Two gears of a small toy gearbox turn on this fixed pin, one at 3,030 rpm and one at 210 rpm, in plastic-safe grease. From the floor of its seat in a moulded deck, the deck holds it up to z = 1.45 mm, the gears take z = 1.5 to 11.4, and a hole in the cover can hold it between z = 11.45 and 12.45. At overload the slow gear presses on it with 15 N at z = 9.95 and 5 N at z = 6.2. Gear bores and seats will be cut to suit the pin, but the smallest gear has a root circle of 2.02 mm and needs 0.4 mm of wall. It must stay put in the deck during assembly. 100,000 a year.

Held at both ends over a 10 mm span, the pin bends by at most 23 N mm. At 1 mm diameter its section modulus is 0.098 mm³, so it sees about 240 MPa. Held in the deck alone, the 15 N load would make 1,300 MPa and tilt the gears, so the cover's hole is used.

The smallest gear would allow 1.18 mm, but 1 mm carries the load and leaves that gear 0.49 mm of wall. It is bearing steel wire, cut to 12.3 mm, hardened and ground, because nylon and acetal run on it without bushes. That length leaves 0.15 mm above its head, so the cover closes on its own seam and not on the pin.

A knurl on the foot holds it in the deck. Both ends have a 0.1 mm chamfer, to lead into the seat and the gears' bores.

The part in CadQuery (millimetres):

```python
"""Gear pin."""

import cadquery as cq

PIN_D = 1
PIN_L = 12.3
PIN_CHAMFER = 0.1

# Hardened and ground, with a knurled foot (at z = 0, drawn plain) that is pressed into the deck
result = (
    cq.Workplane("XY")
    .circle(PIN_D / 2)
    .extrude(PIN_L)
    .edges("%CIRCLE")
    .chamfer(PIN_CHAMFER)
)
```
